- Part of a pinion cluster that slides along a gearbox shaft to change a grinder's table speed. It provides the third and fourth speeds and takes the push of the shift fork.
- Axial positions count from the end that butts on the neighbouring pinion's 50 mm hub; a circlip closes the other end at 55.
- Seat: a sleeve of 35.02 mm, with a 10 mm key standing 3 mm proud.
- Fourth speed: 41 teeth at 0 to 13, for a gear of 31. Third speed: 33 teeth at 42 to 55, for a gear of 39. Module 2.5, shafts 90 mm apart. Each pinion has a tooth opposite the key.
- Fork: 11.8 mm thick, centred at 19, with a throat of 25.5 mm radius. It pushes either way with 60 N while the part turns at 243 rpm.
- Between third and fourth, the 39-tooth gear, 102.5 mm across, sweeps from 42 to 14.
- Torque 29 N m, double at starting; oil splash; 60 pieces yearly.

Two pinions and a fork groove must move as one, so they are one piece of 42CrMo4: turned, hobbed, and nitrided against the fork's rubbing and the knocks of shifting.

The groove is 12 mm wide on a 50 mm hub, which gives the fork 0.2 mm of play. The larger pinion forms one of its sides. The other is a collar of 70 mm, which offers the fork a face 9.5 mm deep. The collar cannot grow much: the 39-tooth gear passes over it, and 90 - 51.25 - 35 leaves 3.75 mm. It also lies below the smaller pinion's 76.25 mm root, clear of the hob.

Both rims can be hobbed on the finished blank. A 63 mm hob at the end of the smaller rim reaches √(15.6 x 47.4) = 27 mm toward the larger one, and 29 mm are free.

Tooth tips are chamfered at both ends, to slide into mesh. The keyway runs right through the 35 mm bore and leaves 4.2 mm of wall under the groove, and 3.6 mm at the keyway's corners.

The model, in build123d:

```python
"""Double pinion. The end from which the brief counts lies at z = 56, and the circlip's end at z = 111."""

from math import acos, cos, degrees, pi, radians, sin, tan
from build123d import *

LEAD_IN = 0.5
BACKLASH = 0.1
CHANGE_M = 2.5
CHANGE_GEARS = ((17, 55), (24, 48), (33, 39), (41, 31))
GEAR_W = 13
SHIFT_STEP = 28
CLUSTER_STEPS = (0, 0.5, 3.5, 2)
CLUSTER_SEAT = 35
CLUSTER_HUB = 50
CLUSTER_COLLAR = 70
PINION_ZS = [step * SHIFT_STEP for step in CLUSTER_STEPS]
CLUSTER_CLIP = max(PINION_ZS) + GEAR_W
SHIFT_GROOVE = 12
UP = (0, 0, 1)
RIGHT = (1, 0, 0)
BACK = (0, 1, 0)
CUT = Mode.SUBTRACT
KEYS = {6: (6, 3.5, 2.8), 8: (7, 4, 3.3), 10: (8, 5, 3.3), 12: (8, 5, 3.3), 18: (11, 7, 4.4)}  # DIN 6885 by width: height, depth in shaft, in hub


def polar(r, angle, about=(0, 0)):
    return about[0] + r * cos(radians(angle)), about[1] + r * sin(radians(angle))


def outline(points):
    """A face through (u, v) or (u, v, corner radius)."""
    with BuildSketch() as sketch:
        with BuildLine():
            Polyline(*[p[:2] for p in points], close=True)
        make_face()
        for u, v, r in (p for p in points if len(p) == 3 and p[2]):
            fillet(sketch.vertices().sort_by_distance((u, v, 0))[0], r)
    return sketch.sketch


def prism(axis, start, end, shape, mode=Mode.ADD, draft=0):
    """Extrudes an outline along an axis: it is drawn in y, z for x; in x, z for y; in x, y for z. With draft it narrows toward the end."""
    plane, way = {"x": (Plane.YZ.offset(start), RIGHT), "y": (Plane.XZ.offset(-start), BACK), "z": (Plane.XY.offset(start), UP)}[axis]
    sketch = plane * (outline(shape) if isinstance(shape, list) else shape)
    if draft and sketch.face().normal_at().dot(Vector(way)) * (end - start) < 0:
        sketch = -sketch.face()
    extrude(sketch, end - start, dir=way, taper=draft, mode=mode)


def block(x0, x1, y0, y1, z0, z1, mode=Mode.ADD):
    with Locations(((x0 + x1) / 2, (y0 + y1) / 2, (z0 + z1) / 2)):
        Box(abs(x1 - x0), abs(y1 - y0), abs(z1 - z0), mode=mode)


def turned(profile, mode=Mode.ADD):
    """Revolves (r, z) about z."""
    revolve(Plane.XZ * outline(profile), Axis.Z, mode=mode)


def led_bore(d, z0, z1, ends=(1, 1)):
    """A bore about z, with a lead-in at the ends that are open."""
    r, (low, high) = d / 2, (LEAD_IN * end for end in ends)
    turned(list(dict.fromkeys([(0, z0), (r + low, z0), (r, z0 + low), (r, z1 - high), (r + high, z1), (0, z1)])), CUT)


def stepped(start, *steps, hole=0, edge=LEAD_IN, ends=(1, 1)):
    """A shaft along z from start; each step is (diameter, the z where it ends). Its free ends are chamfered."""
    points, z = [], start
    for d, end in steps:
        points, z = points + [(d / 2, z), (d / 2, end)], end
    (r0, _), (r1, _), (low, high) = points[0], points[-1], (edge * end for end in ends)
    turned(list(dict.fromkeys([(0, start), (r0 - low, start), (r0, start + low), *points[1:-1], (r1, z - high), (r1 - high, z), (0, z)])))
    if hole:
        led_bore(hole, start, z)


def keyed_bore(d, width, z0, z1):
    led_bore(d, z0, z1)
    block(0, d / 2 + KEYS[width][2], -width / 2, width / 2, z0, z1, CUT)


def flank(module, teeth, backlash, reach=1, foot=1.25):
    """A 20 degree involute from foot to tip, as (radius, degrees from the middle of the tooth)."""
    pitch = module * teeth / 2
    base = pitch * cos(radians(20))
    low, high = max(base, pitch - foot * module), pitch + reach * module
    roll = lambda r: tan(acos(base / r)) - acos(base / r)
    half = pi / 2 / teeth - backlash / 4 / pitch + roll(pitch)
    return [(r, degrees(half - roll(r))) for r in (low, low + 0.4 * (high - low), high)]


def gear_face(module, teeth, gap_at=None):
    """A gear's outline with rounded roots and a tooth toward +x, or a gap at the given angle."""
    side, root = flank(module, teeth, BACKLASH * module, foot=0.88), module * (teeth / 2 - 1.25)
    edges, step, neck = [], 360 / teeth, root + 0.37 * module
    land = step / 2 - degrees(0.12 * module / root)
    for k in range(teeth):
        mid = k * step + (0 if gap_at is None else gap_at + step / 2)
        edges += [Edge.make_three_point_arc(*[polar(side[2][0], mid + way * side[2][1]) for way in (-1, 0, 1)]),
                  Edge.make_line(polar(root, mid + land), polar(root, mid + step - land))]
        for way in (-1, 1):
            curve = [polar(r, mid + way * a) for r, a in side]
            foot = polar(neck, mid + way * side[0][1]) if side[0][0] > neck + 0.1 * module else curve[0]
            edges += [Edge.make_three_point_arc(*curve), Edge.make_tangent_arc(polar(root, mid + way * land), polar(1, mid + way * (land - 90)), foot)]
            if foot != curve[0]:
                edges.append(Edge.make_line(foot, curve[0]))
    return Face(Wire(edges))


def sliding_teeth(teeth, z, gap_at=None):
    """A toothed disc whose tooth ends are chamfered, to slide into mesh."""
    tip = CHANGE_M * (teeth / 2 + 1)
    with BuildPart() as disc:
        prism("z", z, z + GEAR_W, gear_face(CHANGE_M, teeth, gap_at))
        for face, way in ((z, 1), (z + GEAR_W, -1)):
            turned([(tip - 4, face), (tip + 1, face), (tip + 1, face + 1.5 * way)], CUT)
    return disc.part


def pinion_teeth(speed):
    """The teeth of a sliding pinion, with a tooth opposite its key."""
    teeth = CHANGE_GEARS[speed][0]
    return sliding_teeth(teeth, PINION_ZS[speed], 180 + 180 / teeth)


with BuildPart() as pinion:  # fourth and third speed; the fork runs in the groove beside the fourth
    stepped(PINION_ZS[3], (CLUSTER_HUB, PINION_ZS[3] + GEAR_W + SHIFT_GROOVE), (CLUSTER_COLLAR, CLUSTER_CLIP), ends=(0, 0))
    add([pinion_teeth(2), pinion_teeth(3)])
    keyed_bore(CLUSTER_SEAT, 10, PINION_ZS[3], CLUSTER_CLIP)

result = pinion.part
```
